- Lid and operating panel of a small mains-fed control box, sloping at 30°.
- Datum: middle of the upper edge; x runs down the slope. The box rim is 120 mm long and 90 mm wide. A foam gasket lies on it.
- Four M4 screws enter cross bars at x = 9 and 109.3, y = ±35. The bars are 12 mm wide; nothing may hang below the panel there.
- It carries two toggle switches (M6 bushing, body 13 × 12), a potentiometer (M7, body Ø17) with a Ø14 pointer knob turning 300°, a fuse holder (M12, nut 15 across flats) and an M4 earth screw.
- Mains wires, for one toggle and the fuse, come up on the +y side; 12 V wires on the −y side.
- Sparks, grit and gloved hands. Five a year.

Everything must fit between the two bars, and mains should stay away from 12 V. The fuse holder and stop switch therefore sit at y = 22, and the speed and direction controls at y = −20, 42 mm apart across the panel.

The sheet is 2 mm aluminium 5052, laser cut to 120 × 90 mm with 2 mm corners. It is thin enough for the short switch bushings. Being metal and carrying mains parts, it needs its own earth screw, at x = 32 on the 12 V side.

The speed scale is engraved, so it can't peel off: eleven ticks over 300°, 0.3 mm deep. They run from 11 to 15 mm radius, outside the 7 mm radius of the knob, and stay visible from above. The holes have 0.4 mm of clearance on the bushings and 0.5 mm on the M4 screws.

The model, in CadQuery:

```python
"""Control panel, outer face up. The origin is the brief's datum, but x runs up the slope here, so the brief's x values are negative.
Seen from the lower edge, +y (mains) is on the left."""

import cadquery as cq

HUB_D = 84
TAIL_SIDE_T = 3
TAIL_INSIDE = HUB_D / 2                                                     # half the box's inside width
TAIL_HALF = TAIL_INSIDE + TAIL_SIDE_T
PANEL_L, PANEL_T, PANEL_SCREW_S, PANEL_SCREW_Y = 120, 2, (9, 109.3), 35
SPEED_AT, DIRECTION_AT, POWER_AT, FUSE_AT = (-62, -20), (-88, -20), (-80, 22), (-45, 22)
DIAL_R, DIAL_TICKS, DIAL_SWEEP = (11, 15), 11, 300
CLEAR = {3: 3.4, 4: 4.5, 5: 5.5, 6: 6.6, 8: 9, 12: 13}
PANEL_SCREWS = [(-s, side * PANEL_SCREW_Y) for s in PANEL_SCREW_S for side in (-1, 1)]
PANEL_EARTH_AT = (-32, -20)

panel = (
    cq.Workplane("XY", origin=(-PANEL_L, 0, 0))
    .box(PANEL_L, 2 * TAIL_HALF, PANEL_T, centered=(False, True, False))
    .edges("|Z")
    .fillet(2)
)
for places, d in (([*PANEL_SCREWS, PANEL_EARTH_AT], CLEAR[4]), ([DIRECTION_AT, POWER_AT], 6.4), ([SPEED_AT], 7.4), ([FUSE_AT], 12.4)):
    panel = panel.cut(cq.Workplane("XY").pushPoints(places).circle(d / 2).extrude(PANEL_T))

ticks = (
    cq.Workplane("XY", origin=(*SPEED_AT, PANEL_T))
    .polarArray(sum(DIAL_R) / 2, -DIAL_SWEEP / 2, DIAL_SWEEP, DIAL_TICKS)
    .rect(DIAL_R[1] - DIAL_R[0], 0.2)
    .extrude(-0.3)
)

result = panel.cut(ticks)
```
